- Purpose: passes a spring's force to the two jaws of a hand rivet gun and keeps them level and apart.
- Datum: the lower end of the jaw case; heights along its axis.
- Jaws: their rear faces slope 20 degrees and form a valley at 8.7 mm when shut. Opening lifts the pusher 5.6 mm.
- Case: 10 mm bore from 12.3 mm up; below that it narrows by 10 degrees a side.
- Spring: 8 mm outside, 6.4 mm inside. Its lower end is at 19.7 mm, and it presses with 10 to 14 N.
- A 3.5 mm hole across the case at 41 mm must be free for a wire when the jaws are shut.
- The cross pin's underside has a recess with its floor at 48.2 mm.
- Broken mandrels, up to 2.8 mm thick, must pass up through the middle.
- 100,000 a year; greased, with some metal dust.

Two flat slopes of 20 degrees fit the jaws' valley like a wedge. They push the jaws down and apart at once, so both stay against the taper.

The nose is 7.4 mm wide for its first 4 mm, because the case is still narrow there. The body then widens to 9.7 mm and is guided in the 10 mm bore. Its top, 11 mm from the ridge, is the spring's seat.

A hollow tail, 5.8 mm outside, goes on up inside the spring. It guides the coils and leads the spent mandrel toward the cross pin. At 30 mm overall it ends at 38.7 mm, just under the wire's hole. The bore is at least 3.5 mm, which leaves a 2.8 mm mandrel 0.7 mm of play.

The forces are small but the slopes rub, so it is 16MnCr5, metal injection moulded and hardened. It is parted at the spring's seat, and the bore and outside have draft from there.

The part in CadQuery (millimetres):

```python
"""Jaw pusher; origin on its ridge, which lies 8.7 mm above the jaw case's lower end when the jaws are shut."""

from math import radians, tan
import cadquery as cq

PASSAGE = 3.5
CASE_BORE = 10
JAW_SLOPE = 20
PUSHER_D, PUSHER_NOSE_D, PUSHER_TAIL_D, DRAFT = 9.7, 7.4, 5.8, 0.06
PUSHER_NOSE, PUSHER_BODY, PUSHER_SEAT, PUSHER_L = 4, 5, 11, 30  # the tail guides the spring, and the spent mandrel up to the cross pin


def turned(profile):
    """A solid of revolution about Z through points (r, z)."""
    return cq.Workplane("XZ").polyline(profile).close().revolve(360, (0, 0, 0), (0, 1, 0))


def vee(z):
    """The roof of two flat slopes on which pusher and jaws meet, with its ridge down at z."""
    rise = CASE_BORE * tan(radians(JAW_SLOPE))
    return (
        cq.Workplane("YZ")
        .polyline([(0, z), (CASE_BORE, z + rise), (CASE_BORE, z + 30), (-CASE_BORE, z + 30), (-CASE_BORE, z + rise)])
        .close()
        .extrude(CASE_BORE, both=True)
    )


pusher = turned([
    (PASSAGE / 2 + 2 * DRAFT, 0), (PUSHER_NOSE_D / 2 - DRAFT, 0), (PUSHER_NOSE_D / 2, PUSHER_NOSE),
    (PUSHER_D / 2 - DRAFT, PUSHER_BODY), (PUSHER_D / 2, PUSHER_SEAT), (PUSHER_TAIL_D / 2, PUSHER_SEAT),
    (PUSHER_TAIL_D / 2 - 2 * DRAFT, PUSHER_L), (PASSAGE / 2 + 2 * DRAFT, PUSHER_L), (PASSAGE / 2, PUSHER_SEAT),
]).intersect(vee(0))

result = pusher
```
